At the tip of a robot's wrist, this part clamps a small reducer to the wrist body and holds the seal round the turning tool flange. Distances are from the body's seat. The reducer's case is 70 mm across and ends at 24, with a 55 mm nose up to 26. Six M3 screws on a 62 mm circle run through it into the body, each tightened to 3.9 kN. The seal is 50 by 55 by 4 mm and runs on the flange, which is 50 across. The flange's front face lies at 43, and tools need its rim free for at least 6 mm. The joint's torque peaks at 51 N m. A 4 mm blade dropped across this part and the flange marks zero. Dust and light splashes reach it. 600 a year.

The tool needs the flange free, so the ring ends at 36 mm, 7 short of the face. That leaves 12 mm of length, at the case's own 70 mm diameter. It is turned from C45 tube and blackened.

One 55 mm bore centres the ring on the reducer's nose and seats the seal. In front of the seal the bore narrows to 51 mm, which retains it and leaves the flange a gap of 0.5 mm that keeps coarse dirt off the lip.

Screw heads are sunk 3.5 mm, just below the face. Each presses on only 14.7 mm², or 265 MPa, which is about the yield of 6061 aluminium; hence steel. Friction from six screws holds 6 × 3.9 × 0.15 × 31 = 109 N m, twice the peak. A notch 4 mm wide and 2 deep, between two screws, is meant for the blade; its floor lies at 34. The flange's own notch does not yet reach as far: as drawn it is 7 mm deep and ends at 36, level with the ring's face, and a blade dropped straight rests there, 2 mm above this notch's floor. The flange's designer is therefore asked, before the parts are made, for a notch 9 mm deep, to 34, which is still 2 mm in front of the seal; the blade's inner edge is rounded to 2 mm, like the end of that notch.

CAD program (FreeCAD, mm):

```python
"""J6 housing."""

import math
import FreeCAD as App
import Part
from FreeCAD import Vector

EDGE_BREAK = 0.4  # on turned corners
NOTCH = 4  # a joint is at zero when a blade this thick drops into the notches on both sides of its seam
WRIST_FACE = 37
J6_HOUSING_R = 35
CLEAR = {3: 3.4, 4: 4.5, 5: 5.5, 6: 6.6, 8: 9, 10: 11, 14: 15.5}
J6_WAVE = (24, 55, 36, 46, 30)
TOOL_FLANGE, J6_HOUSING_END = 50, 73


def polar(radius, angle):
    return radius * math.cos(math.radians(angle)), radius * math.sin(math.radians(angle))


def circle_of(pcd, count, start=0):
    return [polar(pcd / 2, start + k * 360 / count) for k in range(count)]


def zero_notch(face, start, end, depth):
    """Runs outward in a face beside a joint's seam."""
    return Part.makeBox(end - start, NOTCH, depth, Vector(start + NOTCH / 2, -NOTCH / 2, face - depth))


J6_CASE_TAPS = circle_of(62, 6, 30)

SLEEVE_END = J6_HOUSING_END - WRIST_FACE
J6_SEAL = SLEEVE_END - 4

bottom = J6_WAVE[0]
bore_r = J6_WAVE[1] / 2
seal_r = (TOOL_FLANGE + 1) / 2

# A turned section of (radius, height), with a lead-in on each outer corner
section = [
    (J6_HOUSING_R - EDGE_BREAK, bottom),
    (J6_HOUSING_R, bottom + EDGE_BREAK),
    (J6_HOUSING_R, SLEEVE_END - EDGE_BREAK),
    (J6_HOUSING_R - EDGE_BREAK, SLEEVE_END),
    (seal_r + EDGE_BREAK, SLEEVE_END),
    (seal_r, SLEEVE_END - EDGE_BREAK),
    (seal_r, J6_SEAL + EDGE_BREAK),
    (seal_r + EDGE_BREAK, J6_SEAL),
    (bore_r, J6_SEAL),
    (bore_r, bottom + EDGE_BREAK),
    (bore_r + EDGE_BREAK, bottom),
]
points = [Vector(r, 0, z) for r, z in section]
profile = Part.Face(Part.makePolygon(points + points[:1]))
profile.rotate(Vector(0, 0, 0), Vector(0, 0, 1), 100)
housing = profile.revolve(Vector(0, 0, 0), Vector(0, 0, 1), 360)

cutters = []
for x, y in J6_CASE_TAPS:
    counterbore = Part.makeCylinder(3, 3.5 + 1, Vector(x, y, SLEEVE_END - 3.5))
    clearance = Part.makeCylinder(CLEAR[3] / 2, SLEEVE_END - bottom + 2, Vector(x, y, bottom - 1))
    cutters += [counterbore, clearance]

J6_HOUSING_NOTCH = zero_notch(SLEEVE_END, TOOL_FLANGE / 2 - NOTCH, J6_HOUSING_R, 2)

for cutter in cutters + [J6_HOUSING_NOTCH]:
    housing = housing.cut(cutter)

result = housing.removeSplitter()
Part.show(result)
```
